Both ends of a short steel tube on a lifting gripper must be closed for good, so that washing fluid before painting and damp afterwards stay out. The tube is 30 mm square outside with 3 mm walls and 4.5 mm outer corner radii, its ends are sawn square, and nothing may stand out past its sides or more than 5 mm past its ends. No working load reaches the part; the gripper is used in a dry hall, and 80 are needed a year.

A plastic plug would melt in the paint oven and leave a gap for fluid before it. A welded steel plate seals the tube once and needs no care.

- **Size:** 28 x 28 mm, 1 mm inside the tube's outline on each side. The step gives the weld a corner to lie in, and the bead stays within the sides.
- **Lap:** the tube's opening is 24 mm, so the plate rests 2 mm on each wall and can't drop in while it is tacked.
- **Thickness:** 3 mm, equal to the wall, so both edges melt evenly.

The corners have a 3 mm radius. It is laser-cut from S235 and powder-coated with the tube.

The part in CadQuery (millimetres):

```python
"""Arm cap."""

import cadquery as cq

TUBE_CAP = 3
ARM_BAR = 30


def slab(length, width, thick, corner=3):
    """A plate about the origin with rounded corners."""
    return (
        cq.Workplane("XY")
        .rect(length, width)
        .extrude(thick)
        .edges("|Z")
        .fillet(corner)
    )


def make_arm_cap():
    return slab(ARM_BAR - 2, ARM_BAR - 2, TUBE_CAP)


result = make_arm_cap()
```
